Pins in a mould's ejector set must be held by their heads, so that they are pulled back as well as pushed. This plate lies on the ejector plate and traps them. Datum: centre of its underside.

- Return pins 14 mm, heads 19 x 8, at (±40, ±126). A 30 mm spring round each presses on the top face with up to 564 N.
- Ejector pins 8 mm, heads 14 x 5, at x 0 and 20, y ±26.5 and ±67.5. The mould core guides them closely.
- Sprue puller 8 mm at the centre, head 14 x 5 with flats 10 apart facing ±y; it must not turn.
- Guide bushes 18 mm, collars 22 x 5, at (±43, ±100).
- M8 screws from below hold it at (±50, ±140); others pass through at (0, ±125).
- Fixed 25 mm posts at (10, ±47); M8 socket screws, heads 13, must pass at (±22, ±93).
- Rails 124 apart and 300 long.
- A small M6 eye, shank 13, screws into the middle of the end face at y -150, for handling the loose plate.
- 20 a year.

The deepest heads set the thickness: 15 mm leaves 6.9 mm of steel between a return pin's recess and the spring above it. Each recess is 0.1 mm deeper than its head, so the heads never hold the two plates apart.

Pin holes are 0.5 mm larger than the pins, and recesses 1 mm larger than the heads. The pins can then float into line with the core that guides them. The puller is the exception: its recess is a slot 10.1 mm across the flats, which keeps the hook facing one way.

The four holding screws thread into the plate itself, so no nuts stand on its top. It is C45, 120 x 300 mm, milled in one pattern of holes from the underside and ground on both faces. Only the eye's M6 thread is drilled and tapped from the end.

CAD program (CadQuery, mm):

```python
"""Retainer plate."""

import cadquery as cq

METRIC = {5: (0.8, 4.2, 5.5, 10), 6: (1, 5, 6.6, 11), 8: (1.25, 6.8, 9, 14), 12: (1.75, 10.2, 13.5, 20), 16: (2, 14, 17.5, 26)}
EYE_THREAD = {6: 14.5, 16: 31}  # for eye bolts with shanks of 13 and 27
SHY = 0.1  # room over trapped heads, so that they hold no plates apart; also the play across the puller's flats
LENGTH = 300
EJECTOR_W = 120
RETAINER_T = 15
HANDLING_M = 6  # thread for a small eye in each loose plate
ACCESS_D = 14  # through the ejector box, for the core insert's screws
HEAD_H = 8
PART_X, PART_Y = 10, 47
RETURN_D = 14
RETURN_HEAD = 19
SLEEVE_D = 18
SLEEVE_COLLAR = 22
COLLAR_H = 5
PIN_D = 8
PIN_HEAD = 14
PULLER_D = 8
PULLER_HEAD = 14
PULLER_FLATS = 10
SUPPORT_D = 25


def corners(x, y):
    return [(-x, -y), (x, -y), (x, y), (-x, y)]


def pair(x, y):
    return [(x, -y), (x, y)]


RETURNS, LIMITS, GUIDES, EJECTOR_SCREWS = corners(40, 126), pair(0, 125), corners(43, 100), corners(50, 140)
PARTS, INSERT_SCREWS = pair(PART_X, PART_Y), corners(22, 93)
PINS = [(x + u, y + v) for x, y in PARTS for u, v in corners(10, 20.5)]

# it keeps the hook facing one way
PULLER_POCKET = cq.Sketch().rect(PULLER_HEAD + 5, PULLER_FLATS + SHY).vertices().fillet(4)

RETAINED = [
    (RETURNS, RETURN_D + 0.5, RETURN_HEAD + 1, HEAD_H + SHY),
    (PINS, PIN_D + 0.5, PIN_HEAD + 1, COLLAR_H + SHY),
    (GUIDES, SLEEVE_D, SLEEVE_COLLAR + 1, COLLAR_H + SHY),
]
THROUGH = [
    (PARTS, SUPPORT_D + 2),
    (INSERT_SCREWS, ACCESS_D),
    (LIMITS, METRIC[8][2]),
    (EJECTOR_SCREWS, 8),
]

plate = cq.Workplane("XY").box(EJECTOR_W, LENGTH, RETAINER_T, centered=(True, True, False))

for places, d, head, depth in RETAINED:
    plate = plate.pushPoints(places).circle(d / 2).cutThruAll()
    plate = plate.pushPoints(places).circle(head / 2).cutBlind(depth)

plate = plate.cut(cq.Workplane("XY").placeSketch(PULLER_POCKET).extrude(COLLAR_H + SHY))
plate = plate.pushPoints([(0, 0)]).circle((PULLER_D + 0.5) / 2).cutThruAll()

for places, d in THROUGH:
    plate = plate.pushPoints(places).circle(d / 2).cutThruAll()

pitch, drill_d = METRIC[HANDLING_M][:2]
thread_depth = EYE_THREAD[HANDLING_M]
end = cq.Workplane("XZ", origin=(0, -LENGTH / 2, RETAINER_T / 2))
plate = plate.cut(end.circle(HANDLING_M / 2).extrude(-thread_depth))
plate = plate.cut(end.circle(drill_d / 2).extrude(-(thread_depth + 2 * pitch)))

result = plate
```
